A 55 mm piston rod leaves its hydraulic cylinder through this head, which must guide it, seal it, and slow the piston over the last 50 mm. The tube has a 90 mm bore, widened to 93 over its last 58 mm, and is 110 outside; a 25 mm flange round its end takes eight M10 screws on a 135 mm circle. The oil port's 16 mm hole lies 49 mm in from the tube's end. The piston carries a 59.85 mm spear, 50 long, and its shoulder stops 100 mm in from the tube's end. Reliefs open at 24.5 MPa, so the piston can strike with 156 kN. Sea water and grit lie outside; two are needed a year.

The piston has to stop 100 mm inside the tube, so the gland grows a nose that long, and the nose becomes the cushion. Its 60 mm bore leaves the spear 0.15 mm of play. An O-ring seals the nose in the tube beyond the port, so trapped oil must leave past the spear, then through four 8 mm holes into a groove under the port.

That groove is the weakest ring: about 2,100 mm² net of the holes, so 156 kN gives 74 MPa, which suits ductile iron. Each of the eight screws takes 19.5 kN.

The rod runs on two guide strips in 15 mm grooves, with 0.6 mm of play to the iron itself. A lip seal and then a wiper follow towards the outside; the wiper's lip stands out through an open shoulder, so grit isn't trapped. Spigot, nose, bores and guide grooves are turned in one chucking, which keeps them concentric.

The part in FreeCAD (millimetres):

```python
"""Arm gland."""

import FreeCAD as App
import Part
from FreeCAD import Vector
import math

RAMS = {"Boom": (100, 120, 55, 39, 1160, 710), "Arm": (90, 110, 55, 36, 1150, 720), "Tool": (75, 90, 45, 30, 990, 600)}
GLAND_SPIGOT = 40
GLAND_HEAD = 25
RAM_FLANGE_RIM = 25
MOUTH_RELIEF = 1.5
GROOVE_W = 7
GROOVE_DEPTH = 4.3
RAM_PLAY = 0.6
GLAND_PLAY = 0.1
GLAND_SCREWS = 8
ROD_GROOVE = (5, 8)
WIPER_GROOVE = (4, 5)
GUIDE_GROOVE = (1.5, 15)
WIPER_MOUTH = 5.5
ROD_GUIDE_Z, ROD_SEAL_Z, WIPER_Z, GLAND_SEAL_Z = (-29.5, -10.5), 7, 20.5, -12
CUSHIONED = ("Boom", "Arm")  # at full stroke, where their leverage is least and the links swing fastest
CUSHION_D = 60
CUSHION_L = 50
CUSHION_ROOM = 10
NOSE_PLAY, NOSE_SEAL_Z, PORT_GROOVE, OIL_HOLES, OIL_HOLE_D, OIL_HOLE_Z = 0.05, -90, (4, 18), 4, 8, -46  # on a cushioned gland's nose
CLEAR = {3: 3.4, 4: 4.5, 5: 5.5, 6: 6.6, 8: 9, 10: 11, 12: 13.5, 16: 17.5, 20: 22}


def polar(r, angle):
    return r * math.cos(math.radians(angle)), r * math.sin(math.radians(angle))


def circle_of(pcd, count, start=0):
    return [polar(pcd / 2, start + 360 * k / count) for k in range(count)]


def turn(profile):
    """Revolves a profile of (radius, z) about Z."""
    points = [Vector(r, 0, z) for r, z in profile]
    face = Part.Face(Part.makePolygon(points + points[:1]))
    return face.revolve(Vector(0, 0, 0), Vector(0, 0, 1), 360)


def holes(shape, d, spots):
    """Through holes along Z."""
    return shape.cut([Part.makeCylinder(d / 2, 4000, Vector(x, y, -2000)) for x, y in spots])


def drill(shape, d, depth, spot, way):
    return shape.cut(Part.makeCylinder(d / 2, depth, Vector(*spot), Vector(*way)))


def gland_screws(name):
    return circle_of(RAMS[name][1] + RAM_FLANGE_RIM, GLAND_SCREWS, 180 / GLAND_SCREWS)


def groove(r, z, floor, width=GROOVE_W):
    """A seal groove in a face of radius r, down to the radius of its floor, passed with z rising."""
    return [(r, z - width / 2), (floor, z - width / 2), (floor, z + width / 2), (r, z + width / 2)]


name = "Arm"

bore, outside, rod = RAMS[name][:3]
spigot, inside, head, lip = (bore - GLAND_PLAY) / 2 + MOUTH_RELIEF, (rod + RAM_PLAY) / 2, outside / 2 + RAM_FLANGE_RIM, (rod + WIPER_MOUTH) / 2
seats = [(z, GUIDE_GROOVE) for z in ROD_GUIDE_Z] + [(ROD_SEAL_Z, ROD_GROOVE), (WIPER_Z, WIPER_GROOVE)]
*grooves, (_, shoulder) = [p for z, (depth, width) in seats for p in groove(inside, z, rod / 2 + depth, width)]
r, cup, tip = (bore - NOSE_PLAY) / 2, CUSHION_D / 2, -GLAND_SPIGOT - CUSHION_ROOM - CUSHION_L
neck, neck_z = bore / 2 - PORT_GROOVE[0], -GLAND_SPIGOT - PORT_GROOVE[1]
nose = [(cup, -GLAND_SPIGOT), (cup, tip + 1), (cup + 1, tip), (r - 1, tip), (r, tip + 2), *groove(r, NOSE_SEAL_Z, r - GROOVE_DEPTH), (r, neck_z), (neck, neck_z), (neck, -GLAND_SPIGOT)]

piece = turn([(inside + 1, -GLAND_SPIGOT), *(nose if name in CUSHIONED else []), (spigot - 1, -GLAND_SPIGOT), (spigot, 2 - GLAND_SPIGOT), *groove(spigot, GLAND_SEAL_Z, spigot - GROOVE_DEPTH), (spigot, 0), (head, 0), (head, GLAND_HEAD - 2),
              (head - 2, GLAND_HEAD), (lip + 0.5, GLAND_HEAD), (lip, GLAND_HEAD - 0.5), (lip, shoulder), *grooves[::-1], (inside, 1 - GLAND_SPIGOT)])
piece = holes(piece, CLEAR[10], gland_screws(name))
for x, y in circle_of(bore, OIL_HOLES, 45) if name in CUSHIONED else []:
    piece = drill(piece, OIL_HOLE_D, (bore - rod) / 2, (x, y, OIL_HOLE_Z), (-x, -y, 0))

result = piece
Part.show(result)
```
